- Closes the front of an outdoor robot and carries a 0.19 kg roof scanner and a depth camera; 100 a year, no press tools.
- Datum: ground, midway between the wheels; x forward, z up.
- Side panels: inner faces at y ±123.5 up to z 115, then leaning in by 40 degrees. Their front edges run at x 247.5 from z 162 to 194.5, fall back at 27 degrees above, and undercut by 35 degrees down to z 41.
- They take M4 screws at x 179, z 81.5, and on the flank at x 199 and 228, 103 and 51 mm up its slope from z 115.
- Floor pan: top face at z 41.5; its sides, which also lie against the side panels, end at x 149; its front lip slopes up 0.3 mm behind the chin.
- Bulkhead: front face at x 36, M4 screws at y ±20, z 183.
- Roof cover: underside at z 207, M3 studs at x 208, y ±25.
- Scanner: centred at x 73, four M3 on a 54 mm square; lead at x 115 in a grommet for a 16 mm hole.
- Camera: 90 x 25 mm with round ends, centred at z 178, front at x 249.5. It hangs from a bracket under the deck, on the roof cover's studs.

Chin, face, brow and roof deck form one strip, so rain meets folds between them and not seams. The joints with the side panels and the gap round the camera are not sealed; a hood inside keeps what they let in off the computer. The blank is 1.52 mm 5052, laser-cut, bent 14 times, milled for the camera and powder-coated.

The face stands at x 249, 1.5 mm ahead of the side panels' edges. Every flat has tabs that turn back inside the panels. Those on the deck and chin hold six clinch nuts, three a side, so the screws go in from outside with nothing to hold behind. The 8 mm tabs beside face and brow only close the joint.

At the rear, the deck turns down 32 mm against the bulkhead, with two more clinch nuts. The scanner's weight therefore goes into an upright sheet.

The camera's opening is 90.8 x 25.8 mm, 0.4 mm clear all round. It can't be cut in the flat blank: its edges lie only 2.1 mm from the chin's bend and 2.7 mm from the brow's, where this sheet needs about 5.3 mm (2.5 thicknesses and the inner radius), and bending would pull them out of shape. So it's milled to size after bending and before coating, which takes one more setup. Its middle is set out 29 mm below the deck's top, since the camera hangs from the deck. The program cuts the opening last and keeps the bent sheet without it as `bent`; the blank is unfolded from that. The deck has plain 3.4 mm holes for scanner and cover studs, and the 16 mm grommet hole.

CAD program (FreeCAD, mm):

```python
"""Nose. Chin, camera face, brow and roof deck in one blank; its tabs lie inside the side panels."""

from math import atan2, cos, degrees, radians, sin, tan
import FreeCAD as App
import Part
from FreeCAD import Vector

LEFT, RIGHT = SIDES = (1, -1)
ENDS = (1, -1)
SHEET_T = 1.52  # stock gauge of the hull; it bends to an inner radius of its thickness
RELIEF = 1.5
LEDGE = 2.5
CORNER_R = 2
M3_CLEAR = 3.4
CLINCH_HOLE = {3: 4.2, 4: 5.4}  # self-clinching nuts and standoffs
ROOF_GROMMET_HOLE = 16
BELLY_Z, WALL_Y, KNEE_Z, FLANK_LEAN = 40, 125, 115, 40
NOSE_X, FACE_LOW_Z, FACE_TOP_Z, DECK_Z, BROW_ANGLE, CHIN_ANGLE = 249, 162, 195.5, 207, 27, 35
SKIRT_Z = BELLY_Z + 1
INNER_Y, INNER_KNEE_Z = WALL_Y - SHEET_T, KNEE_Z - SHEET_T * tan(radians(FLANK_LEAN / 2))
BROW_X = NOSE_X - (DECK_Z - FACE_TOP_Z) / tan(radians(BROW_ANGLE))
NOSE_FLANK_SCREWS, NOSE_WALL_SCREW = ((199, 103), (228, 51)), (179, 81.5)
NOSE_TAB, CHIN_TAB, CHIN_TAB_X, TAB_RAKE = 26, 18.5, 152, 6  # the rake clears the brake's punch
EDGE_TAB, EDGE_TAB_RAKE = 8, 8  # the folds that round the sides of face and brow
BULKHEAD_X = 36
DECK_SCREW_Y, DECK_SCREW_Z, DECK_LIP = 20, 183, 32
ROOF_Z = DECK_Z + SHEET_T
COVER_STUD_X, COVER_STUD_Y = 208, 25
LIDAR_X = 73
LIDAR_HOLES = 54
LIDAR_LEAD_X = 42
CAMERA_W = 90
CAMERA_H = 25
CAMERA_L = 25
CAMERA_Z = 178
CAMERA_PROUD = 0.5
CAMERA_GAP = 0.4
CAMERA_BACK_X = NOSE_X + CAMERA_PROUD - CAMERA_L
FLOOR_Z = BELLY_Z + SHEET_T


def unit(v):
    return Vector(v).normalize()


def place(at, out):
    """A place on a face: a point and the direction out of the face."""
    return Vector(at), Vector(out)


def behind(spot, depth):
    """The place on the far side of a stack of that thickness, looking the other way."""
    at, out = spot
    return at - out * depth, out * -1


def on_wall(side, x, z):
    return place((x, side * WALL_Y, z), (0, side, 0))


def on_flank(side, x, up):
    lean = radians(FLANK_LEAN)
    return place((x, side * (WALL_Y - up * sin(lean)), KNEE_Z + up * cos(lean)), (0, side * cos(lean), sin(lean)))


def on_top(x, y, z):
    return place((x, y, z), (0, 0, 1))


def from_below(x, y, z):
    return place((x, y, z), (0, 0, -1))


def from_behind(x, y, z):
    return place((x, y, z), (-1, 0, 0))


def flank_point(side, x, z, inset=0):
    lean = radians(FLANK_LEAN)
    return Vector(x, side * (WALL_Y - (z - KNEE_Z) * tan(lean) - inset / cos(lean)), z)


def chin_x(z, inset=0):
    return NOSE_X - (FACE_LOW_Z - z) * tan(radians(CHIN_ANGLE)) - inset / cos(radians(CHIN_ANGLE))


def both_sides(half):
    """A symmetric outline from its left half."""
    return [*half, *((x, -y, z) for x, y, z in reversed(half))]


LIDAR_LEAD = on_top(LIDAR_X + LIDAR_LEAD_X, 0, ROOF_Z)
HULL_SCREWS = {
    "nose": [spot for side in SIDES for spot in (*(on_flank(side, x, up) for x, up in NOSE_FLANK_SCREWS), on_wall(side, *NOSE_WALL_SCREW))],
    "deck": [from_behind(BULKHEAD_X - SHEET_T, side * DECK_SCREW_Y, DECK_SCREW_Z) for side in SIDES]}
SMALL_SCREWS = {
    "lidar": [from_below(LIDAR_X + x * LIDAR_HOLES / 2, y * LIDAR_HOLES / 2, DECK_Z - SHEET_T) for x in ENDS for y in SIDES]}
CLINCH_NUTS = [behind(s, 2 * SHEET_T) for s in HULL_SCREWS["nose"] + HULL_SCREWS["deck"]]
COVER_STUDS = [on_top(COVER_STUD_X, side * COVER_STUD_Y, ROOF_Z) for side in SIDES]


class Flat:
    """One flat of a bent sheet. Its corners lie on the outer face, where the flats would meet if the bends were sharp."""

    def __init__(self, corners, outward, thick):
        corners = [Vector(c) for c in corners]
        area = sum((a.cross(b) for a, b in zip(corners, corners[1:] + corners[:1])), Vector())
        way = 1 if area.dot(Vector(outward)) > 0 else -1
        self.corners, self.normal, self.thick = corners[::way], unit(area) * way, thick
        self.bends, self.children = {}, []

    def along(self, i):
        return unit(self.corners[(i + 1) % len(self.corners)] - self.corners[i])

    def inward(self, i):
        return self.normal.cross(self.along(i))

    def side(self, a, b):
        """The number of the side on which a and b lie."""
        return next(i for i, c in enumerate(self.corners) if all(abs((Vector(p) - c).dot(self.inward(i))) < 1e-6 for p in (a, b)))

    def fold(self, a, b, *others):
        """The next flat, bent along a-b; its other corners follow from b round to a."""
        i, a, b = self.side(a, b), Vector(a), Vector(b)
        corners = [a, b, *map(Vector, others)]
        area = sum((p.cross(q) for p, q in zip(corners, corners[1:] + corners[:1])), Vector())
        child = Flat(corners, area * -1 if (b - a).dot(self.along(i)) > 0 else area, self.thick)
        j = child.side(a, b)
        self.bends[i] = child.bends[j] = Bend(self, i, child, j)
        self.children.append(self.bends[i])
        return child

    def flange(self, a, b, reach):
        """A rectangular flat along a-b."""
        return self.fold(a, b, Vector(b) + Vector(reach), Vector(a) + Vector(reach))

    def corner(self, i):
        """Corner i, moved back to where the bends beside it begin."""
        h = (i - 1) % len(self.corners)
        u, v = self.inward(h), self.inward(i)
        p, q = (self.bends[k].setback if k in self.bends else 0 for k in (h, i))
        g = u.dot(v)
        return self.corners[i] + (u * (p - g * q) + v * (q - g * p)) / (1 - g * g)

    def ends(self, i):
        """The ends of side i, short of any bend that meets it."""
        h, k = (i - 1) % len(self.corners), (i + 1) % len(self.corners)
        start = RELIEF if h in self.bends else 0
        end = RELIEF if k in self.bends else 0
        return self.corner(i) + self.along(i) * start, self.corner(k) - self.along(i) * end

    def solid(self):
        points, free, count = [], [], len(self.corners)
        for i in range(count):
            h, corner = (i - 1) % count, self.corner(i)
            before = [self.bends[h].ends(self)[1]] if h in self.bends else []
            after = [self.bends[i].ends(self)[0]] if i in self.bends else []
            far = [p for p in before + after if (p - corner).Length > LEDGE]
            if not before + after:
                free.append(corner)
            points += before + [corner] * (len(far) == len(before + after)) + after
        down = self.normal * -self.thick
        sheet = Part.Face(Part.makePolygon(points + points[:1])).extrude(down)
        if free:
            middles = [p + down * 0.5 for p in free]
            sheet = sheet.makeFillet(CORNER_R, [e for e in sheet.Edges if any((e.CenterOfMass - m).Length < 1e-3 for m in middles)])
        return sheet


class Bend:
    """The bend between two flats, at an inner radius of one thickness."""

    def __init__(self, flat, i, child, j):
        self.flat, self.child, self.sides, self.way = flat, child, {flat: i, child: j}, flat.along(i)
        self.angle = degrees(atan2(flat.normal.cross(child.normal).dot(self.way), flat.normal.dot(child.normal)))
        self.depth = 2 * flat.thick if self.angle > 0 else -flat.thick  # of its axis, under the outer face
        self.setback = self.depth * tan(radians(self.angle / 2))

    def ends(self, flat):
        spans = [sorted(p.dot(self.way) for p in f.ends(i)) for f, i in self.sides.items()]
        start = flat.corner(self.sides[flat])
        ends = [start + self.way * (s - start.dot(self.way)) for s in (max(s[0] for s in spans), min(s[1] for s in spans))]
        return ends if flat is self.flat else ends[::-1]

    def solid(self):
        a, b = self.ends(self.flat)
        down = self.flat.normal * -self.flat.thick
        profile = Part.Face(Part.makePolygon([a, b, b + down, a + down, a]))
        axis = self.way if self.angle > 0 else self.way * -1
        return profile.revolve(a - self.flat.normal * self.depth, axis, abs(self.angle))


def fold_up(flat):
    """The solids of a flat and of all that is bent from it."""
    solids = [flat.solid()]
    for bend in flat.children:
        solids += [bend.solid(), *fold_up(bend.child)]
    return solids


def pierce(sheet, spots, d, reach=2 * SHEET_T + 0.5):
    """Holes through the sheet that lies at these places or just behind them."""
    for at, out in spots:
        sheet = sheet.cut(Part.makeCylinder(d / 2, reach, at, out * -1))
    return sheet


edge = lambda x, z, gap=0: tuple(flank_point(LEFT, x, z, SHEET_T + gap))
across = lambda x, z, gap=0: both_sides([edge(x, z, gap)])
low, top, brow = across(NOSE_X, FACE_LOW_Z), across(NOSE_X, FACE_TOP_Z), across(BROW_X, DECK_Z)
face = Flat([*low, *top[::-1]], (1, 0, 0), SHEET_T)
chin = face.fold(*low[::-1], *both_sides([edge(chin_x(INNER_KNEE_Z), INNER_KNEE_Z), (chin_x(SKIRT_Z), INNER_Y, SKIRT_Z)]))
forehead = face.fold(*top, *brow[::-1])
deck = forehead.fold(*brow, *across(BULKHEAD_X, DECK_Z)[::-1])
deck.flange(*across(BULKHEAD_X, DECK_Z, 2), (0, 0, -DECK_LIP))
for side in SIDES:
    inside = lambda x, z: flank_point(side, x, z, SHEET_T)
    down = unit(inside(0, KNEE_Z) - inside(0, DECK_Z))
    deck.flange(inside(BROW_X, DECK_Z), inside(BULKHEAD_X + 2 * SHEET_T, DECK_Z), down * NOSE_TAB)
    for flat, a, b in ((face, inside(NOSE_X, FACE_LOW_Z), inside(NOSE_X, FACE_TOP_Z)), (forehead, inside(NOSE_X, FACE_TOP_Z), inside(BROW_X, DECK_Z))):
        way = unit(b - a)
        reach = unit(way * way.x - Vector(1, 0, 0)) * EDGE_TAB
        flat.fold(a, b, b + reach - way * EDGE_TAB_RAKE, a + reach + way * EDGE_TAB_RAKE)
    a, b = inside(NOSE_X, FACE_LOW_Z), inside(chin_x(INNER_KNEE_Z), INNER_KNEE_Z)
    way = unit(b - a)
    reach = unit(way * way.x - Vector(1, 0, 0)) * (CHIN_TAB + 3)
    chin.fold(a, b, b + reach, a + reach + way * TAB_RAKE)
    foot_z, tab_z = SKIRT_Z + 1, INNER_KNEE_Z - 2
    turn_z = FACE_LOW_Z - (chin_x(FACE_LOW_Z, CHIN_TAB) - CHIN_TAB_X) / tan(radians(CHIN_ANGLE))
    tab = [(chin_x(tab_z), tab_z), (chin_x(foot_z), foot_z), (CHIN_TAB_X, FLOOR_Z + 2), (CHIN_TAB_X, turn_z), (chin_x(tab_z, CHIN_TAB), tab_z)]
    chin.fold(*[(x, side * INNER_Y, z) for x, z in tab])

solids = fold_up(face)
nose = solids[0].multiFuse(solids[1:]).removeSplitter()
nose = pierce(nose, CLINCH_NUTS, CLINCH_HOLE[4], SHEET_T + 0.1)
nose = pierce(nose, [*SMALL_SCREWS["lidar"], *COVER_STUDS], M3_CLEAR)
# unfold the blank from this: the camera's opening is too near the bends to be cut flat
bent = pierce(nose, [LIDAR_LEAD], ROOF_GROMMET_HOLE)

# milled after bending
slot_r = CAMERA_H / 2 + CAMERA_GAP
slot_y = CAMERA_W / 2 + CAMERA_GAP - slot_r
at = lambda y, z: Vector(CAMERA_BACK_X, y, CAMERA_Z + z)
slot = Part.Wire([
    Part.LineSegment(at(-slot_y, -slot_r), at(slot_y, -slot_r)).toShape(),
    Part.Arc(at(slot_y, -slot_r), at(slot_y + slot_r, 0), at(slot_y, slot_r)).toShape(),
    Part.LineSegment(at(slot_y, slot_r), at(-slot_y, slot_r)).toShape(),
    Part.Arc(at(-slot_y, slot_r), at(-slot_y - slot_r, 0), at(-slot_y, -slot_r)).toShape()])

result = bent.cut(Part.Face(slot).extrude(Vector(CAMERA_L, 0, 0)))
Part.show(result)
```
